- One goes on each tool of a robot; the changer on the arm pulls it home and locks it.
- Datum: the mating face, 100 mm in diameter.
- Toward the robot: a 50 mm bore, free to 34 mm deep. A 12 mm bolt crosses it, its near side 10 mm behind the face. A 6 mm index pin stands out 6.5 mm, on an 80 mm circle.
- The bolt grips a steel draw ring, 22 mm long, that slides on this part with a 16 mm bore and lifts 0.3 mm when locked. Two disc springs inside the ring, under a cap and an M6 screw, pass its pull on: 1.6 kN, acting about 24 mm off centre.
- Toward the tool: a plate with a 50 mm pilot, 2.5 mm high, and four M6 screws on the 80 mm circle.
- Dirt, coolant, many changes; 2,000 a year.

The draw ring is pulled on one side, so what it slides on must take bending as well as tension. I turn post, spigot and flange from one bar of 7075-T6. At the post's root the moment is at most 1.6 × 24 = 38 N m, about 97 MPa of bending in a 16 mm post with its M6 hole, far below this alloy's yield. Hard anodising protects the sliding surfaces.

The post is 19.3 mm long. With the ring lifted 0.3 mm, its end stands 3 mm short of the ring's, which leaves room for the cap. The M6 thread in its end is 16 mm deep.

The 49.97 mm spigot centres the tool. It is only 7.7 mm long, because the bolt begins at 10.

The flange is 12 mm thick, enough for the four M6 threads and a reamed index hole of 6.03 mm. A recess 3 mm deep in its back takes the tool plate's pilot.

The model, in FreeCAD:

```python
"""Changer tool half. z = 0 is the free end of the post and +Z points to the tool; the mating face lies at z = 27."""

import math
import FreeCAD as App
import Part
from FreeCAD import Vector

LEAD_IN = 0.5      # chamfer of seats and spigots
SLIP = 0.03
PITCH = {3: 0.5, 4: 0.7, 5: 0.8, 6: 1, 8: 1.25, 10: 1.5}
CHANGER_D, CHANGER_BORE, CHANGER_CIRCLE, SPIGOT_L = 100, 50, 80, 30
DRAW_RING_L, DRAW_LIFT, POST_D, POST_TIP = 22, 0.3, 16, 3


def polar(r, degrees):
    return r * math.cos(math.radians(degrees)), r * math.sin(math.radians(degrees))


def ring(circle, angles, start=0):
    """Spots on a bolt circle: a count, or a list of angles."""
    angles = [360 * k / angles for k in range(angles)] if isinstance(angles, int) else angles
    return [polar(circle / 2, start + a) for a in angles]


POST_L = SPIGOT_L - POST_TIP
LENGTH = POST_L + 12
INDEX_AT = ring(CHANGER_CIRCLE, [157.5])
TOOL_SPOTS = ring(CHANGER_CIRCLE, 4, start=45)


def spun(section):
    """A body of revolution about Z from its section (r, z)."""
    points = [Vector(r, 0, z) for r, z in section]
    face = Part.Face(Part.makePolygon(points + points[:1]))
    return face.revolve(Vector(0, 0, 0), Vector(0, 0, 1), 360)


# (r, z) from end to end, with every standing edge chamfered
post_r, spigot_r = (POST_D - SLIP) / 2, (CHANGER_BORE - SLIP) / 2
flange_r, bore_r = CHANGER_D / 2, CHANGER_BORE / 2
shoulder = DRAW_RING_L + DRAW_LIFT - POST_TIP
body = spun([
    (0, 0),
    (post_r - LEAD_IN, 0), (post_r, LEAD_IN), (post_r, shoulder),
    (spigot_r - LEAD_IN, shoulder), (spigot_r, shoulder + LEAD_IN), (spigot_r, POST_L),
    (flange_r - LEAD_IN, POST_L), (flange_r, POST_L + LEAD_IN),
    (flange_r, LENGTH - LEAD_IN), (flange_r - LEAD_IN, LENGTH),
    (bore_r + LEAD_IN, LENGTH), (bore_r, LENGTH - LEAD_IN), (bore_r, POST_L + 9),
    (0, POST_L + 9),
])

# tap through and ream through, in the flange
cuts = [Part.makeCylinder(6 / 2, 12, Vector(x, y, POST_L)) for x, y in TOOL_SPOTS]
cuts += [Part.makeCylinder((6 + SLIP) / 2, 12, Vector(x, y, POST_L)) for x, y in INDEX_AT]

# tap in the free end of the post
d, depth = 6, 16
drill, deep = round(d - PITCH[d] + 0.01, 1), depth + 3 * PITCH[d]      # diameter and full depth of the drill that goes first
cuts.append(spun([(0, 0), (d / 2, 0), (d / 2, depth), (drill / 2, depth), (drill / 2, deep), (0, deep + 0.3 * drill)]))

result = body
for cutter in cuts:
    result = result.cut(cutter)
Part.show(result)
```
